The connection box in a robot's base has a small hatch on top, opened only for service. It needs a lid.

Positions are (x, y) in mm from the robot's swing axis.

- Hatch: x −406 to −309, y −223 to −151, corners 12 mm.
- A self-adhesive foam seal runs along its edge, from 6 mm inside to 5.5 mm outside, over a recess 2 mm deep. It is 3 mm thick and works at 2 mm.
- Four M5 threads in the box: x −418 and −297, y −227 and −147.
- The box's top ends at x −440, x −275 and y −249, with edges rounded 12 mm. A raised wall stands at y −135.
- Dust and splashes, IP54; a hand may lean on it.
- Quantity: 1,000 a year.

This is a flat lid under light load, so a laser-cut plate of S235 does the job. At 3 mm it stays stiff between screws that are 121 and 80 mm apart, and presses the foam evenly from 3 to 2 mm.

The lid measures 141 by 100 mm. It covers the box's flat area up to where the edges start to round, and stops 2 mm short of the raised wall. Corners of 14 mm leave no sharp point for a hand.

Four 5.5 mm holes clear the M5 screws, which lie in the corners outside the foam. There is no fold or rim: the recessed foam does the sealing, and a flat part can be tumbled and painted on both sides.

The model, in build123d:

```python
"""Box cover."""

import math
from build123d import *

CENTRE = [(0, 0)]


def ring(d, angles, at=(0, 0)):
    """Points on a bolt circle, at these angles or so many evenly spaced."""
    angles = [360 * k / angles for k in range(angles)] if isinstance(angles, int) else angles
    return tuple((at[0] + d / 2 * math.cos(math.radians(a)), at[1] + d / 2 * math.sin(math.radians(a))) for a in angles)


def grid(us, vs):
    return tuple((u, v) for u in us for v in vs)


def rect(u0, u1, v0, v1, r=0):
    return ((u0 + r, v0 + r, r), (u1 - r, v0 + r, r), (u1 - r, v1 - r, r), (u0 + r, v1 - r, r))


CLEAR = {3: 3.4, 4: 4.5, 5: 5.5, 6: 6.6, 8: 9, 10: 11, 12: 13.5, 16: 17.5, 20: 22}
SHEET = 3
BOX_COVER = rect(-428, -287, -237, -137, 14)
BOX_COVER_SCREWS = grid((-418, -297), (-227, -147))


def spot(side, level, at=(0, 0)):
    return Vector({"X": (level, at[0], at[1]), "Y": (at[0], level, at[1]), "Z": (at[0], at[1], level)}[side[-1]])


def plane_at(side, level):
    """The sketch plane across that side's axis."""
    u, v = spot(side, 0, (1, 0)), spot(side, 0, (0, 1))
    return Plane(spot(side, level), u, u.cross(v))


def sketch(shape):
    """A circle of that diameter, or an outline of tangent lines and arcs."""
    with BuildSketch(mode=Mode.PRIVATE) as drawn:
        if isinstance(shape, (int, float)):
            Circle(shape / 2)
        else:
            runs = []
            for a, b in zip(shape, (*shape[1:], shape[0])):
                out = math.degrees(math.atan2(b[1] - a[1], b[0] - a[0]) - math.acos((a[2] - b[2]) / math.dist(a[:2], b[:2])))
                runs.append([Vector(ring(2 * c[2], [out], c)[0]) for c in (a, b)])
            with BuildLine():
                for (start, end), (following, _) in zip(runs, runs[1:] + runs[:1]):
                    Line(start, end)
                    if (following - end).length > 1e-6:
                        TangentArc(end, following, tangent=end - start)
            make_face()
    face = drawn.face()
    return face if face.normal_at().Z > 0 else -face


def slab(side, start, end, shape, at=CENTRE, edge=0, foot=0, draft=0):
    """A sketch extruded from one level to another at each place; edge rounds its far end and foot its near end."""
    with BuildPart(mode=Mode.PRIVATE) as part:
        face, along = plane_at(side, start) * sketch(shape), spot(side, end - start).normalized()
        extrude(face if face.normal_at().dot(along) > 0 else -face, abs(end - start), taper=draft)
        for radius, k in ((edge, -1), (foot, 0)):
            if radius:
                fillet(part.faces().sort_by(Axis((0, 0, 0), along))[k].edges(), radius)
    return [Pos(spot(side, 0, p)) * part.solid() for p in at]


def cut(solids):
    add(solids, mode=Mode.SUBTRACT)


with BuildPart() as cover:
    add(slab("Z", 0, SHEET, BOX_COVER))
    cut(slab("Z", 0, SHEET, CLEAR[5], BOX_COVER_SCREWS))

result = cover.part
```
